- Stops grit from escaping behind the roller of a robot vacuum, so that the suction can take it.
- It sits in a groove in the underside of the roller's guard: 162.4 mm long, 1.6 mm wide and 1.2 mm deep.
- The guard's underside floats 3.3 mm above a hard floor. The roller's blades ahead of it are 162 mm long.
- It meets hard floors, rug edges and damp patches, and must not scratch or brake the robot.
- 500,000 a year.

From the groove's bottom to the floor is 1.2 + 3.3 = 4.5 mm. A strip 4 mm high leaves 0.5 mm under its edge: it holds back coarse grit but doesn't drag on hard floor, so it costs the drive nothing there. Finer dust is left to the air that is drawn in through the gap.

The strip is 1.5 mm thick and 162 mm long, an easy fit in the groove, where it is glued. It matches the blades' length. Below the guard 2.8 mm stands free; how well so short a strip bends back at a rug's edge is to be tested.

EPDM stays soft and doesn't mind damp. A flat strip with 0.5 mm corners needs no mould: it is cut from sheet by a steel-rule die, and either face or edge may go in first.

The part in CadQuery (millimetres):

```python
"""Squeegee."""

import cadquery as cq

BLADE_HALF = 81.0

SQUEEGEE_H = 4.0


result = (
    cq.Workplane("XY")
    .rect(2 * BLADE_HALF, SQUEEGEE_H)
    .extrude(1.5)
    .edges("|Z")
    .fillet(0.5)
)
```
